- The part carries a robot arm's link on the joint's output gear: 54 N m peak, 76 N m if power fails, 32 N m of tilt. Mass counts.
- Datum: the link's face, z toward the gear.
- Link: sixteen M3 screws every 22.5° on a 59 mm circle, four 2.5 mm dowels at the quarters, midway between screws. It lies flat over the whole face.
- Gear ring, steel, 63.5 mm across, face at z 7. It has threads for those M3 screws, holes for the dowels, and eight M2.5 threads on the same circle, 22.5° from the dowels and every 45°. The M2.5 screws are tightened to 2.6 kN.
- Its spigot, 46.99 mm, reaches forward to z 3.5; a 47 × 1 mm O-ring must keep grease in.
- A cable tube of 16.8 mm bore ends at z 1.5, with an M19 × 0.5 nose and a 19.99 mm body from z 8.4.
- A cam of 26 mm bore spins from z 4; its seal starts at z 10.5.
- 1,500 a year.

Screw pressure picks the alloy. An M2.5 head bears on 9.3 mm² round its hole, so 2.6 kN makes 280 MPa. That is about the yield of 6061 and well inside 7075-T6, so I turn the flange from 7075.

It is 64 mm across and 7 mm thick at the rim. The M2.5 heads lie in notches 2.6 mm deep and stay 0.1 mm below the link's face. The M3 holes are 3.4 mm clearance, so the link's screws pull directly on steel threads.

Behind, a recess reaches to z 2.9 and clears the spigot's tip by 0.6 mm. Its 47 mm wall centres the flange. The O-ring lies at the mouth of that wall in a 48.5 mm recess, squeezed about a quarter against the spigot.

A 24 mm boss runs back to z 10, 1 mm a side inside the spinning cam. It holds the tube's thread and a short 20 mm pilot. All rear seats are turned in one chucking.

CAD program (CadQuery, mm):

```python
"""Output flange."""

import math
import cadquery as cq

EDGE = 0.3  # lead-in and broken edge
CLEAR = {2: 2.4, 2.5: 2.9, 3: 3.4}  # clearance holes
BORE_D = 16.8
FLANGE_D, FLANGE_T = 64, 7
FLANGE_PCD, FLANGE_STEP = 59, 11.25
OUTPUT_ANGLES = [FLANGE_STEP * k for k in range(1, 32, 2)]
NOTCH_ANGLES = [FLANGE_STEP * k for k in range(2, 32, 4)]
PIN_ANGLES = [FLANGE_STEP * k for k in range(0, 32, 8)]
PIN_D = 2.5
RELIEF_D, RELIEF = 52, 0.3
BORE_MOUTH = 0.8
NOTCH_W = 5
FLANGE_NOTCH = 2.6
RECESS_AT = 2.9
SPLINE_PILOT = 47
GROOVE_W = 1.5
GROOVE_DEPTH = 0.75
FLANGE_GROOVE_D = SPLINE_PILOT + 2 * GROOVE_DEPTH
TUBE_D = 20
TUBE_AT = 1.5
TUBE_THREAD = 19
TUBE_THREAD_L = 4
THREAD_RELIEF = 1
THREAD_RELIEF_D = 19.2
TUBE_BOSS_D = 24
TUBE_BOSS_END = 10
GROOVE_Z = FLANGE_T - GROOVE_W
THREAD_END = TUBE_AT + TUBE_THREAD_L
FLANGE_SECTION = [
    (BORE_D, RELIEF, BORE_MOUTH), (RELIEF_D - 2 * RELIEF, RELIEF), (RELIEF_D, 0), (FLANGE_D, 0, EDGE), (FLANGE_D, FLANGE_T, EDGE),
    (FLANGE_GROOVE_D, FLANGE_T, 0.2), (FLANGE_GROOVE_D, GROOVE_Z), (SPLINE_PILOT, GROOVE_Z, 0.2), (SPLINE_PILOT, RECESS_AT), (TUBE_BOSS_D, RECESS_AT),
    (TUBE_BOSS_D, TUBE_BOSS_END, EDGE), (TUBE_D, TUBE_BOSS_END, EDGE), (TUBE_D, THREAD_END), (TUBE_THREAD, THREAD_END), (TUBE_THREAD, TUBE_AT), (BORE_D, TUBE_AT)]


def outline(corners):
    """The (radius, z) points of a section, with its chamfers."""
    plain = [(c[0] / 2, c[1]) for c in corners]
    points = []
    for k, corner in enumerate(corners):
        here = plain[k]
        if len(corner) == 2:
            points.append(here)
            continue
        for other in (plain[k - 1], plain[(k + 1) % len(plain)]):
            part = corner[2] / math.dist(here, other)
            points.append(tuple(a + (b - a) * part for a, b in zip(here, other)))
    return points


def around(pcd, angles):
    """Evenly spaced places on a pitch circle, each with its x pointing outward."""
    return cq.Workplane("XY").polarArray(pcd / 2, angles[0], 360, len(angles))


def notches(width, pcd, angles, depth):
    """Round-bottomed notches from a pitch circle out through the rim."""
    return around(pcd + 2 * width, angles).slot2D(3 * width, width).extrude(depth)


part = cq.Workplane("XZ").polyline(outline(FLANGE_SECTION)).close().revolve(360, (0, 0), (0, 1))
part = part.cut(cq.Workplane("XY", origin=(0, 0, TUBE_AT)).circle(THREAD_RELIEF_D / 2).extrude(THREAD_RELIEF))
part = part.cut(notches(NOTCH_W, FLANGE_PCD, NOTCH_ANGLES, FLANGE_NOTCH))
for d, angles in ((CLEAR[3], OUTPUT_ANGLES), (CLEAR[2.5], NOTCH_ANGLES), (PIN_D, PIN_ANGLES)):
    part = part.cut(around(FLANGE_PCD, angles).circle(d / 2).extrude(FLANGE_T))

result = part
```
